Two upright Ø2 steel shafts in a toy car's gear tower need their lower bearings in one thin plate, which lies flat on the chassis. Take the point below the middle of the front axle as datum: the shafts stand on the middle line, 8.5 in front and 34.5 behind, and are fed in from above. They turn at up to about 1,500 rpm, with some 7 N sideways at the front one. A gear of Ø13, 2 wide, turns on the axle 6.5 above the plate's top face and floats 0.2 each way. Screws of 2.3 mm pass through without biting: four at 16 to either side and 2.5 before and behind the axle, and four at 12 to either side, 8.5 in front and 38.5 behind. Yearly need: 20,000.

The gear's radius is 6.5 and its axle lies 6.5 above the plate, so the teeth would just scrape the surface. A window 3.4 × 10 lets them run free, with 0.5 left on each side at full float.

The rear shaft runs in the plate itself, in a Ø2.2 hole in 1.5 mm of ABS, but at the front shaft, with its side load, that would be too much for the plate. A 0.3 lead-in on the top face helps each shaft find its hole and leaves 1.2 of bearing length, so 7 N gives 7 / (2 × 1.2) = 2.9 MPa. That pressure is modest, but at 1,500 rpm the shaft rubs at π × 2 × 1,500 / 60 = 157 mm/s, and 2.9 × 0.157 = 0.46 MPa·m/s, where dry ABS stands less than 0.1: a plain front hole would heat up and wear oval. The front hole is therefore Ø4, for an oil-filled sintered bronze bush, 1.5 long, with a bore of 2.05 and the same lead-in; such a bush stands about 1.8 MPa·m/s. It is pressed in lightly, flush with the top face, since ABS under a hard press can crack where oil reaches it. Between its hole and the window, 8.5 − 2 − 5 = 1.5 of plate is left.

The eight screw holes are Ø2.5, so the screws clamp the plate without cutting threads in it. Injection moulding makes the rear bearing with its lead-in, the hole for the front bush and the window together in a plain mould. The outline is 60 × 37, which takes in all ten holes.

The model, in build123d:

```python
"""Lower plate."""

from build123d import *

DRAFT = 1
RUNNING_BORE = 2.2
BUSH_D = 4  # oil-filled sintered bronze, 1.5 long, bore 2.05, pressed in lightly and flush
LEAD_IN = 0.3
CLEARANCE_D = 2.5
PLATE_W = 37
BAY = 60
CORNER_R = 0.5
HOLE_PITCH, HOLE_ROW = 5, 16
FRONT_Y = -15  # the front axle is at y = 0, the rear is toward +y
ORANGE_T = 1.5
WINDOW_W, WINDOW_L = 3.4, 10
POST_X = 12
LONG_POST_YS = (-8.5, 38.5)
MODULE = 0.5
GEAR_TEETH = 24
WORM_D = 6
WORM_CENTRES = (WORM_D - 2 * MODULE + GEAR_TEETH * MODULE) / 2
CONE_CENTRES = 43
WORM_SHAFT_Y = -WORM_CENTRES
PULLEY_SHAFT_Y = WORM_SHAFT_Y + CONE_CENTRES
LONG_POSTS = [(side * POST_X, y) for y in LONG_POST_YS for side in (-1, 1)]
UPRIGHTS = [(0, WORM_SHAFT_Y), (0, PULLEY_SHAFT_Y)]
FRONT_BRACKET_HOLES = [(side * HOLE_ROW, way * HOLE_PITCH / 2) for side in (-1, 1) for way in (-1, 1)]


def circles(part, radius, z):
    return [e for e in part.edges().filter_by(GeomType.CIRCLE) if abs(e.radius - radius) < 0.2 and abs(e.arc_center.Z - z) < 0.01 and e.is_closed]


def orange_plate(screws, entry_z):
    """Plate with its screw holes, the hole for the front shaft's bush, and the rear shaft's bearing with its lead-in at entry_z."""
    with BuildPart(mode=Mode.PRIVATE) as plate:
        with BuildSketch(Plane.XY.offset(ORANGE_T)), Locations((0, FRONT_Y + BAY / 2)):
            RectangleRounded(PLATE_W, BAY, CORNER_R)
        extrude(amount=-ORANGE_T, taper=DRAFT)
        with Locations(UPRIGHTS[0]):
            Hole(BUSH_D / 2)
        with Locations(UPRIGHTS[1]):
            Hole(RUNNING_BORE / 2)
        chamfer(circles(plate, RUNNING_BORE / 2, entry_z), LEAD_IN)
        with Locations(*screws):
            Hole(CLEARANCE_D / 2)
    return plate.part


with BuildPart() as plate:
    add(orange_plate(LONG_POSTS + FRONT_BRACKET_HOLES, ORANGE_T))
    with BuildSketch(Plane.XY.offset(ORANGE_T)):  # window under the axle gear
        RectangleRounded(WINDOW_W, WINDOW_L, CORNER_R)
    extrude(amount=-ORANGE_T, taper=-DRAFT, mode=Mode.SUBTRACT)

result = plate.part
```
